Microplates of 127.76 x 85.48 mm (±0.25) stand in the four nests of a heated shaker, and at each nest's outer short end a rail must guide the plate, hold it across between faces 86.3 mm apart, and house the spring that pushes it; 8,000 a year. From the nest's end (x outward), its middle (y) and the platform's top (z), the platform ends at x 6.8, the next nest's rail begins at y 52.5, and 2.9 mm thread-forming screws come 8 mm up through the platform at (3.55, ±28). The spring's back, 48 mm wide and 8.8 high, stands at x 4.3, its folded top is 2.1 deep, and its 44 mm wide tongue reaches into the nest; it pushes back with up to an estimated 27 N. The opposite pad lies at x -128.4, plates grow 0.75 mm at 70 °C, and fingers need their long sides free.

The rail has to hold a plate's end and both its corners yet leave the long sides open, so it is a C: a back wall with two legs that reach only 4.7 mm past the nest's end. Acetal lets plates slide and bears 70 °C. At 8,000 a year it is injection moulded.

The back wall stands 0.6 mm behind the nest's end, 129.0 mm from the pad. The longest plate, warm, needs 128.01 + 0.75 = 128.76 mm. The top edges have a 0.7 mm chamfer as a lead-in.

Everything is cored from below, under a 2 mm roof, which keeps most walls near 2 mm and needs no slide. The spring's pocket is 49 mm wide, but its window toward the plate only 45. The tongue passes through, while the 48 mm back is caught behind the window's edges and the platform closes the pocket below.

Solid blocks remain round the two screws, with 2.4 mm pilot holes 9 mm deep. At 103 mm long, the rail stays 1 mm clear of its neighbour.

The part in OpenSCAD (millimetres):

```openscad
// Spring rail.

$fn = 96;

NEST = [128.4, 86.3];
RAIL_W = 6.5;
RAIL_L = 103;
RAIL_H = 11;
RAIL_LEG = 4.7;
RAIL_WALL = 2;
RAIL_SCREW = 28;
RAIL_BACK = 0.6;  // the walls stand back so far, as a plate grows 0.75 at 70 C
RAIL_MIDDLE = (RAIL_BACK + RAIL_W) / 2;
RAIL_ROUND = 3.5;
LEAD_IN = 0.7;
SPRING_W = 48;
TONGUE_W = 44;
SPRING_X = 4.3;
SPRING_SLOT = 2.3;
DRAFT = tan(0.6);
eps = 0.01;

// A thin slice of a profile, drawn in by inset, with its underside at z.
module slice(z, inset = 0) {
    translate([0, 0, z])
        linear_extrude(height = eps)
            offset(delta = -inset)
                children();
}

// A rounded pocket, w x d at z = 0, that narrows toward its top by its draft.
module block(w, d, r, top) {
    module outline() {
        if (r > 0)
            offset(r = r) square([w - 2 * r, d - 2 * r], center = true);
        else
            square([w, d], center = true);
    }
    hull() {
        slice(-eps) outline();
        slice(top - eps, top * DRAFT) outline();
    }
}

// A core pin, d across at z = 0, that narrows toward its top by its draft.
module pin(d, top) {
    translate([0, 0, -eps])
        cylinder(h = top + eps, r1 = d / 2, r2 = d / 2 - top * DRAFT);
}

// Cored from below; a spring rail has a window for its spring's tongue.
module rail_hollows() {
    top = RAIL_H - RAIL_WALL;
    slot = RAIL_W - RAIL_BACK - 2 * RAIL_WALL + 0.2;
    leg = (RAIL_L - NEST[1]) / 2 - 2 * RAIL_WALL;

    translate([SPRING_X - SPRING_SLOT / 2, 0, 0])
        block(SPRING_SLOT + 0.2, SPRING_W + 1, 0, top);
    block(SPRING_X + SPRING_SLOT / 2, TONGUE_W + 1, 0, top);
    for (s = [-1, 1]) {
        translate([RAIL_MIDDLE, s * (RAIL_SCREW + 9.5), 0])
            block(slot, 12.5, 0, top);
        translate([(RAIL_W - RAIL_LEG) / 2, s * (RAIL_L + NEST[1]) / 4, 0])
            block(RAIL_W + RAIL_LEG - 2 * RAIL_WALL, leg, 1.5, top);
        translate([RAIL_MIDDLE, s * RAIL_SCREW, 0])
            pin(2.4, top);
    }
}

module rail_outline() {
    hull() {
        translate([-RAIL_LEG, -RAIL_L / 2])
            square([RAIL_LEG, RAIL_L]);
        for (s = [-1, 1])
            translate([RAIL_W - RAIL_ROUND, s * (RAIL_L / 2 - RAIL_ROUND)])
                circle(r = RAIL_ROUND);
    }
}

// The plate's room between the legs, grown by r0 at z0 and by r1 at z1.
module nest(z0, r0, z1, r1) {
    hull()
        for (x = [RAIL_BACK - 2 * RAIL_LEG, RAIL_BACK], s = [-1, 1])
            translate([x, s * NEST[1] / 2, z0])
                cylinder(h = z1 - z0, r1 = r0, r2 = r1);
}

// Embraces a plate's short side: x = 0 is the nest's end.
module rail() {
    shoulder = RAIL_H - LEAD_IN;
    difference() {
        hull() {
            slice(0) rail_outline();
            slice(shoulder - eps, shoulder * DRAFT) rail_outline();
            slice(RAIL_H - eps, RAIL_H * DRAFT + LEAD_IN) rail_outline();
        }
        nest(-eps, 0, shoulder, shoulder * DRAFT);
        nest(shoulder, shoulder * DRAFT,
             RAIL_H + eps, RAIL_H * DRAFT + LEAD_IN + eps);  // lead-in
        rail_hollows();
    }
}

rail();
```
